Two tantalum plates at the base of a vacuum furnace must be held 29 mm apart, face to face, by three identical pieces, one round each 5 mm support rod; 600 are needed a year. The rods screw into the front plate but slide through 5.1 mm holes in the rear one, which carries the furnace's jacket and crucible, so these pieces alone set the jacket's height and pass on its weight, at most 10 N along the rods when the mouth points up. Each is fixed to both plates, works hot in ultra-high vacuum, and has free room out to at least 6 mm from its rod's axis.

The piece has to surround a rod and keep two faces a set distance apart, so a plain length of tube does the whole job. Tantalum welds to the tantalum plates and stands the heat in vacuum.

The tube is sawn to 29 mm, the one size that matters, because any error in it moves the jacket. The 5.2 mm bore slips over the 5 mm rod with 0.1 mm all round, so the post doesn't bind on the rod. The outside is 6 mm, well within the 6 mm radius that is free.

That leaves a 0.4 mm wall with a section of 7 mm². A third of 10 N on it gives 3.3 / 7 = 0.5 MPa, so the wall is set by what can be handled and tack welded, not by strength. The wall also lands wholly on the metal round the rear plate's 5.1 mm hole.

The part in build123d (millimetres):

```python
"""Base post. Three tie the rear plate to the floor plate, and so set the jacket's height."""

from build123d import *

JACKET_Z = 114
REAR_PLATE_T = 1
POST_D = 6
POST_BORE = 5.2
FLOOR_T = 6
FLOOR_TOP_Z = 150
FLOOR_Z = FLOOR_TOP_Z - FLOOR_T
POST_L = FLOOR_Z - JACKET_Z - REAR_PLATE_T
d = POST_D
bore = POST_BORE
length = POST_L
bores = 1
pitch = 0

with BuildPart() as piece:
    with BuildSketch():
        Circle(d / 2)
        with GridLocations(0, pitch, 1, bores):
            Circle(bore / 2, mode=Mode.SUBTRACT)
    extrude(amount=length)

result = piece.part
```
